Under each wheel bracket a sprung arm carries the wheel's drive. It consists of two identical leaves, one above the other, held 20 apart at both ends so that the wheel stays upright as the arm gives. I need that leaf, eight a year.

Measured in y from the steering axis, the drive's plate clamps the leaf from 18 to 38 with six M8 screws at y = 28, x = ±11, ±33 and ±55. The outer stack clamps it from 200 to 250 with eight M8 at y = 212.5 and 237.5, x = ±18 and ±54. The stack is 140 wide. Inside the wheel there is room for 75 either side of the middle.

The wheel stands under the steering axis and loads the arm with 850 N. At that load the arm should give between 0.8 and 1.2 mm, so that four wheels share an uneven floor. Sand dust, indoors.

Between the clamps 162 mm is free to bend. Both ends are held, so each leaf takes an S shape under its half of the load, 425 N.

At the stack's full width of 140, thickness settles the give. With 4 mm the second moment is 747 mm⁴, and the leaf moves 425 × 162³ / (12 × 205,000 × 747) = 0.98 mm. At 3 mm it would give 2.3, at 5 mm only 0.5.

Bending at the clamps is 425 × 81 / 373 = 92 MPa. Heat-treated 42CrMo4 plate bears that many times over, which leaves room for bumps.

The leaf is a plain strip, 140 x 232, with corners of 3. All fourteen holes are 9 in diameter and are cut by the laser in the same run, since the clamps hold by friction. It is blackened against rust.

The part in build123d (millimetres):

```python
"""Lower leaf."""

from build123d import *

PZ = (0, 0, 1)
BOTH = (1, -1)
CLEAR = {3: 3.4, 4: 4.5, 5: 5.5, 6: 6.6, 8: 9, 10: 11}


def level(points, z):
    return [(p[0], p[1], z) for p in points]


LEAF_W = 140
LEAF_T = 4
LEAF_END = 250
LEAF_SCREW_X = (-54, -18, 18, 54)
STACK_T = 50
STACK_SCREWS = [(x, LEAF_END - STACK_T / 2 + s * STACK_T / 4) for x in LEAF_SCREW_X for s in BOTH]
HANGER_Y = 18
HANGER_T = 20
HANGER_SCREWS = [(s * x, HANGER_Y + HANGER_T / 2) for x in (11, 33, 55) for s in BOTH]


def facing(point, normal):
    return Plane(origin=point, z_dir=normal).location


def holes(d, depth, normal, points):
    """Holes into the face that looks along normal."""
    with Locations(*[facing(p, normal) for p in points]):
        Cylinder(d / 2, depth, align=(Align.CENTER, Align.CENTER, Align.MAX), mode=Mode.SUBTRACT)


def outline(points, radius=0):
    """A polygon; a third number rounds that corner, radius the others."""
    with BuildSketch() as sketch:
        with BuildLine():
            Polyline(*[p[:2] for p in points], close=True)
        make_face()
        for p in points:
            if r := p[2] if len(p) > 2 else radius:
                fillet(sketch.vertices().sort_by_distance((*p[:2], 0))[0], r)
    return sketch.sketch


def prism(sketch, start, end, plane=Plane.XY, mode=Mode.ADD):
    extrude(plane.offset(start) * sketch, end - start, dir=plane.z_dir, mode=mode)


def strip(start, end, radius=0):
    return outline([(-LEAF_W / 2, start), (LEAF_W / 2, start), (LEAF_W / 2, end), (-LEAF_W / 2, end)], radius)


start = HANGER_Y
screws = HANGER_SCREWS + STACK_SCREWS

with BuildPart() as part:
    prism(strip(start, LEAF_END, 3), 0, LEAF_T)
    holes(CLEAR[8], LEAF_T, PZ, level(screws, LEAF_T))
    if start < 0:
        holes(CLEAR[10], LEAF_T, PZ, [(0, 0, LEAF_T)])

result = part.part
```
